The tilt of a climbing hook turns on a cross pin, 150 a year. From its middle outward, the hook's plate has a 6.5 mm bore and is 7.05 mm thick, and two ears with 6.5 mm bores have their inner faces 7.45 mm and their outer faces 14.7 mm apart; outside each comes a 1/4-28 UNF lock nut, 7.9 mm high, one of which stays put for good while the user turns the other to set the friction, so the two ends must be easy to tell apart. A hanging climber puts 6.1 kN across the middle, and rain and sweat get in.

Bending governs. Each ear takes 3.07 kN about 3.65 mm from where the plate loads the pin, so the moment is 11.2 N m. On a 6.46 mm journal that makes 420 MPa, about half of what stainless 420 yields at when tempered to 34 HRC. A soft stainless would bend.

The pin is turned and threaded from both ends, and ground on the journal after hardening. The journal stands 0.11 mm over the 6.35 mm threads in diameter, so the crests don't score the bores when the pin goes in. It is 13.6 mm long and ends just inside the ears' outer faces; the nuts can therefore close on the ears and not on the journal's shoulders.

A length of 31 mm, without the dome, carries both nuts fully. One end is domed. The other has a 2 mm dent, which marks the nut that must not be turned.

CAD program (FreeCAD, mm):

```python
"""Axle."""

import math

import FreeCAD as App
import Part
from FreeCAD import Vector

AXLE_D = 6.35
AXLE_L, AXLE_CHAMFER, AXLE_DOME = 31, 0.6, 0.5
PIVOT_D, PIVOT_PLAY, JOURNAL_L = 6.5, 0.04, 13.6  # the journal stands over the threads, so that they don't score the bores
AXLE_DENT_D = 2  # marks the end whose nut is fixed

r, end = AXLE_D / 2, AXLE_L / 2
outline = Part.makePolygon([Vector(x, 0, z) for x, z in (
    (0, end + AXLE_DOME), (0, AXLE_DENT_D / 2 - end), (AXLE_DENT_D / 2, -end), (r - AXLE_CHAMFER, -end),
    (r, AXLE_CHAMFER - end), (r, end - AXLE_CHAMFER), (r - AXLE_CHAMFER, end))])

# the dome is part of a sphere centred on the axis
dome_r = ((r - AXLE_CHAMFER) ** 2 + AXLE_DOME ** 2) / (2 * AXLE_DOME)
half = math.asin((r - AXLE_CHAMFER) / dome_r) / 2
dome = Part.Arc(Vector(r - AXLE_CHAMFER, 0, end),
                Vector(dome_r * math.sin(half), 0, end + AXLE_DOME - dome_r * (1 - math.cos(half))),
                Vector(0, 0, end + AXLE_DOME)).toShape()

profile = Part.Face(Part.Wire(outline.Edges + [dome]))
axle = profile.revolve(Vector(0, 0, 0), Vector(0, 0, 1), 360)
journal = Part.makeCylinder((PIVOT_D - PIVOT_PLAY) / 2, JOURNAL_L, Vector(0, 0, -JOURNAL_L / 2))

result = axle.fuse(journal).removeSplitter()
Part.show(result)
```
